This is the floor of a 120 kg mobile robot's base; 100 a year. Datum: middle of its top face, x rearward, y right, mm.

- Castors: M12 bolts (±308,±208), 600 N each; the wheels trail 38 mm and swivel all round.
- Welded above: walls 764 x 456 outside, corners cut at |x|+|y|=555.
- Welded below: drive lugs, x −118 to −38, |y| 162 to 213; wells for batteries 244 x 168 at x=±222.
- M4 screws: skirts (±80,±258), (±240,±258), (±408,±90); straps (±222,±103); lid (±125,±212), (±366,±135); springs, 384 N upward, (54,±187.5); units (0,±78), (±73,122), (−288,168), (−142,168), (−273,−168), (−157,−168), (127,168), (263,168), (−98,187), (28,187), (−86/−14,−135/−187).
- M3 board: (140/260,−133/−203).
- Fan above, filter below: (54,−126), duct 76, pitch 71.5.
- 25 mm grommets: (75,±60), (363,72), (−363,−72).
- Knock-prone covers with 75 mm slots plug onto the rear left and front right corners.

Stay within 874 x 574.

Nearly everything in the base is located from this plate, so one laser-cut sheet should carry all the positions. I take 4 mm S235: it welds to walls, wells and lugs, and an M4 thread gets 5.7 turns in it, so 42 screws and standoffs need no nuts.

The drive springs and the castors are the local loads. Each spring pushes up 38.5 mm inside a side wall. On a strip only 60 mm wide that is 6 x 384 x 38.5 / (60 x 16) = 92 MPa, against a yield of 235. A castor's bolt stands 18 mm inside the wall, and its wheel can trail 38 mm further in. On the same strip that is 6 x 600 x 56 / (60 x 16) = 210 MPa: the castors govern, and little is left below yield.

The outline is 844 x 544 mm, which leaves a rim outside the walls for the skirts. Its corners are cut along the walls' diagonal. At two of them a tongue 72 mm wide stands 40 mm out, so steel takes the knocks behind the plug-on covers. Battery openings of 247 x 171 mm leave 1.5 mm round each pack. Fan and filter each use two of the four 4 mm stud holes. Powder coating follows welding, with threads and studs masked.

CAD program (build123d, mm):

```python
"""Base plate. z = 0 is the floor; the top face, the brief's datum, lies at z = 169."""

import math
from build123d import *

HANG = (Align.CENTER, Align.CENTER, Align.MAX)
SIDES = (-1, 1)
CORNERS = [(sx, sy) for sx in SIDES for sy in SIDES]
STUD = 4
WIDTH = 580
WALL = 3
SKIRT_TOP = 172
SKIRT_DEEP = 44
END_SKIRT_X = 440
SIDE_SCREWS, END_SCREWS, SKIRT_SCREW_OUT = (-240, -80, 80, 240), (-90, 90), 12
SHEET = 2
PLATE, PLATE_T, PLATE_Z = (422, 272), 4, SKIRT_TOP - WALL  # half sizes; its top carries the skirts' ledges
DIAGONAL = 555  # x + y along the cut corners
BAY_STAYS = [(125, 212), (366, 135)]
POST = (308, 208)
WELL_X, WELL = 222, (247, 171)
STRAP_SCREW_Y = 103
DRIVE_WAY, END_WAY, GROMMET_HOLE = (75, 60), (363, 72), 25  # cables rise through the plate here
SCANNER = (394, 240)
SCANNER_BACK = (sum(SCANNER) - DIAGONAL) / math.sqrt(2)
TONGUE = (72, 40)
BAY_FAN, BAY_FAN_AT = (80, 71.5, 76, 34), (54, -126)  # side, screw pitch, duct and hub; it stands on the plate, with its filter underneath
UNIT_SIZE = {"Motor controller": (140, 110, 34, 10), "Computer": (130, 96, 54, 10), "Router": (100, 80, 30, 6), "Safety controller": (120, 90, 70, 14),
             "Fuse block": (110, 56, 30, 7), "Contactor": (56, 44, 58, 3), "Converter": (130, 60, 40, 2)}
UNITS = {"Motor controller": [(0, 0, 90)], "Computer": [(-215, 168, 0)], "Router": [(-215, -168, 0)], "Safety controller": [(195, 168, 0)],
         "Fuse block": [(-35, 187, 0)], "Contactor": [(-50, -135, 0), (-50, -187, 0)], "Converter": [(0, 122, 0)]}
EAR = 8
POWER_BOARD = (130, 80)
POWER_AT = (200, -168)
BOARD_EDGE = 5
AXLE_X = 38
STEM_HOLE = 12.5
CASE_Z = 170
CASE_OUT = 205
SPRING_X = 16
SPRING_Y = (CASE_Z + CASE_OUT) / 2


def corners(x, y):
    return [(sx * x, sy * y) for sx, sy in CORNERS]


def ears(name, x, y, turn):
    """The two screws of an electrical unit."""
    reach = UNIT_SIZE[name][0] / 2 + EAR
    return [(x + s * reach * math.cos(math.radians(turn)), y + s * reach * math.sin(math.radians(turn))) for s in SIDES]


def wing_plane(s):
    """The outer face of the rear wall's left (-1) or right (1) wing, at floor level: y points up."""
    out = Vector(1, s, 0).normalized()
    return Plane(Vector(SCANNER[0], s * SCANNER[1], 0) - out * SCANNER_BACK, x_dir=Vector(0, 0, 1).cross(out), z_dir=out)


def board_holes(size):
    return corners(size[0] / 2 - BOARD_EDGE, size[1] / 2 - BOARD_EDGE)


BAY_FAN_STUDS, BAY_FILTER_STUDS = ([(BAY_FAN_AT[0] + s * BAY_FAN[1] / 2, BAY_FAN_AT[1] + s * diagonal * BAY_FAN[1] / 2) for s in SIDES] for diagonal in (1, -1))
END_TURNS = [Rot(0, 0, 0), Rot(0, 0, 180)]  # the rear end of the base, and the front
SIDE_LEDGES = [turn * Pos(0, SKIRT_DEEP - WIDTH / 2, SKIRT_TOP) for turn in END_TURNS]
END_LEDGES = [turn * Rot(0, 0, 90) * Pos(0, SKIRT_DEEP - END_SKIRT_X, SKIRT_TOP) for turn in END_TURNS]
SKIRT_SCREWS = [ledge * Pos(x, -SKIRT_SCREW_OUT, 0) for ledges, xs in ((SIDE_LEDGES, SIDE_SCREWS), (END_LEDGES, END_SCREWS)) for ledge in ledges for x in xs]
STAYS = [at for stay in BAY_STAYS for at in corners(*stay)]


def drill(plane, points, d, depth):
    """Holes from a plane, against its z."""
    with Locations(plane), Locations(*points):
        Cylinder(d / 2, depth, align=HANG, mode=Mode.SUBTRACT)


def plate_taps():
    """The base plate's tapped holes, by thread."""
    return {3: [(POWER_AT[0] + x, POWER_AT[1] + y) for x, y in board_holes(POWER_BOARD)],
            4: [tuple(at.position)[:2] for at in SKIRT_SCREWS] + [ear for name, places in UNITS.items() for at in places for ear in ears(name, *at)]
            + corners(WELL_X, STRAP_SCREW_Y) + STAYS + [(AXLE_X + SPRING_X, s * SPRING_Y) for s in SIDES]}


top = Plane.XY.offset(PLATE_Z)
with BuildPart() as plate:
    with BuildSketch(top) as outline:
        Rectangle(2 * PLATE[0], 2 * PLATE[1])
        chamfer(outline.vertices(), sum(PLATE) - DIAGONAL)
        fillet(outline.vertices(), 8)
        with Locations(*[turn * Location(wing_plane(-1).origin, 45) for turn in END_TURNS]):
            RectangleRounded(TONGUE[0], 2 * TONGUE[1], 4)
        with GridLocations(2 * WELL_X, 0, 2, 1):
            RectangleRounded(*WELL, SHEET, mode=Mode.SUBTRACT)
    extrude(amount=-PLATE_T)
    drill(top, corners(*POST), STEM_HOLE, PLATE_T)
    drill(top, [(DRIVE_WAY[0], s * DRIVE_WAY[1]) for s in SIDES] + [(s * END_WAY[0], s * END_WAY[1]) for s in SIDES], GROMMET_HOLE, PLATE_T)
    drill(top, [BAY_FAN_AT], BAY_FAN[2], PLATE_T)
    drill(top, BAY_FAN_STUDS + BAY_FILTER_STUDS, STUD, PLATE_T)
    for d, points in plate_taps().items():
        drill(top, points, d, PLATE_T)

result = plate.part
```
